One side of a robot's pedestal is open between its front and rear posts, with cables behind. Cover it.

Take x outward from the pedestal's middle, y rearward and z up from the lower plate. The upper plate lies at z = 355 and ends at x = 200, where the cover should be flush.

The posts are 30 mm square with outer faces at x = 196.5. The front post's front face is at y = −107, the rear post's back face at y = 187. Both faces have M4 threads at x = 188, z = 20, 177.5 and 335. The same screws also hold a 1.5 mm sheet over the front and another over the back, outside your part.

The two plates must seat on the posts and not on the cover. It bears a leaning hand at most. 30 a year, indoors.

The threads are in the front and back faces of the posts, so the cover wraps round both: a U of 1.5 mm 5052-H32, laser cut, bent twice and powder coated. No screw shows on the side.

The outside is flush at x = 200. That leaves 2 mm between sheet and posts, enough for the 1.5 mm inner bend radius to clear the posts' corners.

Each flange is 25 mm deep and has three 4.5 mm holes for the M4 screws. The front and back sheets lie over the flanges and share those screws, so the cover needs none of its own.

It is 354 mm high in a 355 mm opening. The 0.5 mm gap above and below lets the plates bear on the posts. The holes are placed evenly about mid-height, so the cover fits either way up.

The model, in build123d:

```python
"""Left cover. z = 0 is its lower edge, 0.5 mm above the lower plate."""

from collections import namedtuple
from build123d import *

CLEARANCE = {3: 3.4, 4: 4.5, 5: 5.5, 6: 6.6, 8: 9}
SUNK_HEAD = 2.24  # ISO 10642: head over thread
CAB_TOP = 685
SHEET, BEND_R = 1.5, 1.5
PED_W, PED_FRONT, PED_BACK, ARM_Z, ARM_PLATE_T = 400, -110, 190, 1060, 20
PED_H = ARM_Z - ARM_PLATE_T - CAB_TOP
PANEL_SCREW_X = 188
COVER_FLANGE = 25
PED_SCREW_ZS = (20, PED_H / 2, PED_H - 20)
COVER_GAP = 0.5  # above and below each sheet, so that the plates seat on the posts
COVER_H, COVER_SCREW_ZS = PED_H - 2 * COVER_GAP, [z - COVER_GAP for z in PED_SCREW_ZS]
Y = Vector(0, 1, 0)
Drilled = namedtuple("Drilled", "at along d depth tap sink bore ream", defaults=(None, None, None, False))


def cleared(points, along, m, depth, sunk=False, bore=None):
    """Clearance holes for screws of thread m."""
    return [Drilled(Vector(p), along, CLEARANCE[m], depth, sink=round(SUNK_HEAD * m, 2) if sunk else None, bore=bore) for p in points]


def drill(holes):
    """Cuts holes into the part that is being built."""
    cutters = []
    for hole in holes:
        d = hole.tap[0] if hole.tap else hole.d
        section = [(0, 0), (d / 2, 0)]
        if hole.sink:
            section = [(0, 0), (hole.sink / 2, 0), (d / 2, (hole.sink - d) / 2)]
        if hole.bore:
            section = [(0, 0), (hole.bore[0] / 2, 0), (hole.bore[0] / 2, hole.bore[1]), (d / 2, hole.bore[1])]
        if hole.tap and hole.tap[1] < hole.depth:
            section += [(d / 2, hole.tap[1]), (hole.d / 2, hole.tap[1])]
        section += [(section[-1][0], hole.depth), (0, hole.depth)]
        cutters.append(Solid.revolve(half_section(section), 360, Axis.Z).moved(Location(Plane(hole.at, z_dir=hole.along))))
    add(cutters, mode=Mode.SUBTRACT)


def outline(points):
    """A face in XY through corners (u, v); a third number rounds that corner."""
    face = Face(Wire.make_polygon([(p[0], p[1], 0) for p in points]))
    for u, v, radius in (p for p in points if len(p) > 2):
        face = face.fillet_2d(radius, [face.vertices().sort_by_distance((u, v, 0))[0]])
    return face


def half_section(points):
    """The section (r, z) of a round piece, ready to revolve about z."""
    return outline(points).rotate(Axis.X, 90)


COVER_LINE = [(x, y) for y, xs in ((PED_FRONT + 1.5 * SHEET, 1), (PED_BACK - 1.5 * SHEET, -1)) for x in (PED_W / 2 - COVER_FLANGE, PED_W / 2 - SHEET / 2)[::xs]]
COVER_HOLES = [h for y, way in ((PED_FRONT + SHEET, Y), (PED_BACK - SHEET, -Y)) for h in cleared([(PANEL_SCREW_X, y, z) for z in COVER_SCREW_ZS], way, 4, SHEET)]
line = COVER_LINE
height = COVER_H
holes = COVER_HOLES
windows = ()

with BuildPart() as sheet:
    with BuildSketch():
        with BuildLine():
            FilletPolyline(*line, radius=BEND_R + SHEET / 2)
        trace(line_width=SHEET)
    extrude(amount=height)
    for plane, corners in windows:
        extrude(plane * outline(corners), amount=SHEET, both=True, mode=Mode.SUBTRACT)
    drill(holes)

result = sheet.part
```
